On the front of a laboratory steriliser a knob slides sideways to lock the lid, and this plate finishes the opening in which it moves. The opening is 149.7 × 49.7 mm with 4 mm corners, in 1 mm painted steel, and its centre lies straight ahead of the lock's vertical axis, 216 mm from it at the panel's outer face. From that axis and the opening's mid-height, a lever 22 mm wide and 5 mm thick comes forward 2.5 mm above the middle and swings 12 degrees each way, carrying a knob 35 mm wide and 33 mm high whose back is at 220 mm radius and which is fitted after the plate; the plate bears no working load, must go on from the front without tools, is wiped with ethanol, and is needed 1,500 times a year.

The knob moves on an arc, so the plate is a shallow recess whose floor curves about the same axis. At 215.5 mm radius the floor stays 4.5 mm behind the knob over the whole stroke. A flat floor at that distance would be hit, because the knob's back corner comes in to 220 cos 12° - 17.5 sin 12° = 211.6 mm at the ends.

I mould it in ABS with 2.5 mm walls and 1.5 degrees of draft on rim, recess and slot.

The recess is 142 × 42 mm. Its floor has a slot, which leaves the lever at least 1.5 mm above and below and about 7 mm at each end of its swing. The slot's edges lean 1.5 degrees too, because straight ones would scrape on the mould through the floor's whole 2.5 mm. They widen to the front from 124 × 8 mm at the back of the slot's ends, where the curved floor lies deepest; in the middle the slot is about 8.5 mm high.

A rim of 156 × 54 mm covers the edge of the steel. Behind it four short lands centre the plate with 0.1 mm of play on each side. Barbs on the two side lands snap behind the sheet, with 1.3 mm for steel and paint.

The model, in build123d:

```python
"""Slot plate. The origin is the opening's centre at the panel's outer face; x points right, y up and z to the front.
The lock's axis lies at z = FRONT and runs along y, so TO_REAR points up here. SLOT_Z and RING_Z are heights in the steriliser."""

from build123d import *

FRONT = -216
SHEET = 1
BARB_GRIP = SHEET + 0.3  # a snap takes the sheet with its paint
ROOT_R = 1.25
SLOT_Z, SLOT_W, SLOT_H, BEZEL_WALL = 898, 142, 42, 2.5
BEZEL_RIM, BARB_L = BEZEL_WALL + ROOT_R, 20  # the plate's seat in the panel
RING_Z = 898
RING_T = 5
ADD, CUT = Mode.ADD, Mode.SUBTRACT
BASE = (Align.CENTER, Align.CENTER, Align.MIN)
UP = (0, 0, 1)
TO_REAR = (0, 1, 0)


def at(point, way=UP, across=None):
    """A place whose z axis points along way."""
    return Location(Plane(origin=point, z_dir=way, x_dir=across))


def rounds(d, length, points, way=UP, mode=ADD):
    with Locations([at(p, way) for p in points]):
        Cylinder(d / 2, length, align=BASE, mode=mode)


def holes(d, depth, points, way=UP):
    rounds(d, depth, points, way, CUT)


def outline(corners, radius):
    """A polygon with round corners: one radius for all, or one for each."""
    turn = sum(a[0] * b[1] - a[1] * b[0] for a, b in zip(corners, corners[1:] + corners[:1]))
    with BuildSketch() as shape:
        Polygon(*(corners if turn > 0 else corners[::-1]), align=None)
        for corner, r in zip(corners, radius if isinstance(radius, list) else [radius] * len(corners)):
            if r:
                fillet(shape.vertices().sort_by_distance(corner)[0], r)
    return shape.sketch


def slab(plane, shape, span, mode=ADD):
    """A flat shape drawn out from span[0] to span[1] on the axis square to the plane."""
    way = sum(plane.z_dir)
    extrude(plane.offset(way * span[0]) * shape, span[1] - span[0], dir=plane.z_dir * way, mode=mode)


def drafted(shape, start, end, angle):
    """A flat shape drawn from z = start to end, narrowing by angle."""
    solid = extrude(shape, abs(end - start), taper=angle, mode=Mode.PRIVATE)
    return Pos(Z=start) * (solid if end > start else solid.mirror(Plane.XY))


def level(shapes, z):
    return shapes.filter_by_position(Axis.Z, z - 0.01, z + 0.01)


def round_roots(z, radius=ROOT_R):
    """Rounds the foot of all that stands on the flat faces at height z."""
    fillet([edge for flat in level(faces().filter_by(Plane.XY), z) for foot in flat.inner_wires() for edge in foot.edges()], radius)


def panel_shape(width, height, radius, centre=(0, 0)):
    with BuildSketch() as shape, Locations(centre):
        RectangleRounded(width, height, radius)
    return shape.sketch


def panel_seat(width, height):
    """Rounds the root of the recess's wall. Four lands centre it in the panel's hole; those at the sides carry barbs, which snap behind the panel."""
    round_roots(0)
    wall, land = width / 2 + BEZEL_WALL, width / 2 + BEZEL_RIM
    add(drafted(panel_shape(10, height + 2 * BEZEL_RIM, 1), 0, -2, 1.5))
    barb = [(wall - 1, 0), (land, 0), (land, -BARB_GRIP), (land + 0.7, -BARB_GRIP), (land + 0.7, -BARB_GRIP - 0.8), (wall - 1, -BARB_GRIP - 8)]
    for side in (-1, 1):
        slab(Plane.XZ, outline([(side * x, z) for x, z in barb], 0), (-BARB_L / 2, BARB_L / 2))


def slot_well(out):
    """The slot plate's recess, grown by out; its floor curves about the lock's axis."""
    with BuildPart() as well:
        add(drafted(panel_shape(SLOT_W + 2 * out, SLOT_H + 2 * out, 2 + out), BEZEL_WALL, -20, 1.5))
        holes(2 * (-FRONT - 0.5 - out), 2 * SLOT_H, [(0, -SLOT_H, FRONT)], TO_REAR)
        fillet(well.faces().filter_by(GeomType.CYLINDER).sort_by(SortBy.AREA)[-1].edges(), ROOT_R + out)
    return well.part


lever = RING_Z + RING_T / 2 - SLOT_Z
with BuildPart() as plate:
    extrude(panel_shape(SLOT_W + 14, SLOT_H + 12, 5), BEZEL_WALL, taper=1.5)
    add(slot_well(BEZEL_WALL))
    panel_seat(SLOT_W, SLOT_H)
    add(slot_well(0), mode=CUT)
    lean = 0.32  # what the draft adds on each side between the back of the slot's ends, at z = -12.2, and z = 0
    add(drafted(panel_shape(124 + 2 * lean, RING_T + 3 + 2 * lean, 1 + lean, (0, lever)), 0, -20, 1.5), mode=CUT)

result = plate.part
```
